Background: first step-up stage in a wind-up toy's gear train. It takes power from the main wheel and passes it on faster.

Axial places are measured from the frame plate's inner face.

- Runs on a fixed steel pin, 1.5 mm, between the plate and a shoulder at 4.5 mm.
- Driven by the main wheel: acetal, 40 teeth, module 0.5, 20°, profile shift -0.3, from 1.9 to 4.2 mm, centre distance 12.5 mm. Tooth load up to 11.4 N.
- Drives a pinion: acetal, 10 teeth, module 0.4, 20°, shift +0.3, from 0.4 to 1.9 mm, centre distance 12.0 mm.
- The main wheel's 3 mm shaft passes at the 12.5 mm centre distance and must stay clear.
- About 64 rpm on average, in runs of some ten seconds, lightly oiled.
- 30,000 a year.

Both mating gears are acetal, so I mould this one in PA6: unlike plastics wear less on each other. Wheel and pinion are one moulding, which leaves no press fit to slip.

The centre distances fix the teeth. 12.5 mm at module 0.5 leaves 10 leaves for the driven side, and 12.0 mm at module 0.4 leaves 50 teeth for the driving side. The leaves are shifted out by 0.3 to thicken their roots, the wheel in by 0.3 to match its pinion. At the root a leaf sees about 11.4 / (2.3 × 0.5 × 0.28) = 35 MPa, fair for PA6 in short runs.

The wheel is 1.1 mm wide and stops 0.4 mm short of the main wheel's face. Its tips, at 10.3 mm radius, pass the shaft with 0.7 mm to spare. A 3.1 mm hub takes the end thrust with 0.15 mm play at each side. The gate sits in a 0.4 mm deep hollow, so its stub can't rub on the plate.

The part in FreeCAD (millimetres):

```python
"""Second gear. Its axis is z, and the frame plate's inner face lies at z = -6.3: add 6.3 to a z for the brief's axial place."""

import FreeCAD as App
import Part
from FreeCAD import Vector
from math import acos, cos, degrees, pi, radians, sin, tan

FRAME_X = 6.3
END_PLAY = 0.15
PIVOT_PLAY = 0.1
JOURNAL_D = 1.5
MODULE, FINE_MODULE = 0.5, 0.4  # what meshes with the main wheel, and the two fast stages
PRESSURE_ANGLE, BACKLASH, SHIFT, PINION_TIP = 20, 0.05, 0.3, 0.95  # pinions are shifted out and topped to so many modules, wheels shifted in
SECOND_TEETH = 50
LEAVES = 10
SECOND_X, MAIN_X, MAIN_W, FINE_W = -5.9, -4.4, 2.3, 1.1  # near faces and widths of the wheels
GEAR_HUB_D = 3.1
LEAD_IN = 0.3
GATE_R, DIMPLE_D, DIMPLE_DEEP = 2.7, 1.6, 0.4  # the gates of the wheels lie sunk in their webs
RUN_X = FRAME_X - END_PLAY
MAIN_BACK_X = MAIN_X + MAIN_W
GEAR_END_X = MAIN_BACK_X + END_PLAY


def at_angle(radius, angle, z=0):
    return Vector(radius * cos(radians(angle)), radius * sin(radians(angle)), z)


def root_radius(module, teeth, shift):
    return module * (teeth / 2 - 1.25 + shift)


def tooth_flank(module, teeth, shift):
    """(radius, half angle) up an involute flank, from the top of the rounded root to the tip."""
    pitch, alpha = module * teeth / 2, radians(PRESSURE_ANGLE)
    base, root, tip = pitch * cos(alpha), root_radius(module, teeth, shift) + module / 4, pitch + module * (shift + (PINION_TIP if shift > 0 else 1))
    half = (module * (pi / 2 + 2 * shift * tan(alpha)) - BACKLASH) / (2 * pitch) + tan(alpha) - alpha
    start = max(base, root)
    leans = [(r, acos(min(base / r, 1))) for r in (root, start, (start + tip) / 2, tip)]
    return [(r, degrees(half - tan(a) + a)) for r, a in leans]


def gear(module, teeth, shift, z0, z1):
    """A spur gear from z0 to z1, a tooth on +x."""
    flank = tooth_flank(module, teeth, shift)
    root, start, middle, top = flank
    edges = []
    for k in range(teeth):
        turn = 360 * k / teeth
        rise = [at_angle(r, turn - a, z0) for r, a in flank]
        fall = [at_angle(r, turn + a, z0) for r, a in flank]
        if start[0] > root[0]:
            edges.append(Part.makeLine(rise[0], rise[1]))
        edges.append(Part.Arc(rise[1], rise[2], rise[3]).toShape())
        edges.append(Part.Arc(rise[3], at_angle(top[0], turn, z0), fall[3]).toShape())
        edges.append(Part.Arc(fall[3], fall[2], fall[1]).toShape())
        if start[0] > root[0]:
            edges.append(Part.makeLine(fall[1], fall[0]))
        gap = [(root[0], root[1]), (root_radius(module, teeth, shift), 180 / teeth), (root[0], 360 / teeth - root[1])]
        edges.append(Part.Arc(*(at_angle(r, turn + a, z0) for r, a in gap)).toShape())
    return Part.Face(Part.Wire(edges)).extrude(Vector(0, 0, z1 - z0))


def hub(z1=GEAR_END_X):
    """A gear's hub, which runs between the frame and its stud's shoulder."""
    return Part.makeCylinder(GEAR_HUB_D / 2, z1 + RUN_X, Vector(0, 0, -RUN_X))


def bore(diameter, z0, z1):
    """A bore with a lead-in at z1, where it goes on."""
    r = diameter / 2
    hole = Part.makeCylinder(r, z1 - LEAD_IN - z0, Vector(0, 0, z0))
    return hole.fuse(Part.makeCone(r, r + LEAD_IN / 2, LEAD_IN, Vector(0, 0, z1 - LEAD_IN)))


def dimple(z):
    """The hollow for a gate in a wheel's face at z."""
    return Part.makeCylinder(DIMPLE_D / 2, 2 * DIMPLE_DEEP, Vector(GATE_R, 0, z - DIMPLE_DEEP))


piece = gear(FINE_MODULE, SECOND_TEETH, -SHIFT, SECOND_X, SECOND_X + FINE_W)
piece = piece.fuse(gear(MODULE, LEAVES, SHIFT, SECOND_X + FINE_W, MAIN_BACK_X))
piece = piece.cut(dimple(SECOND_X))
piece = piece.fuse(hub()).removeSplitter()
piece = piece.cut(bore(JOURNAL_D + PIVOT_PLAY, -RUN_X, GEAR_END_X))

result = piece.removeSplitter()
Part.show(result)
```
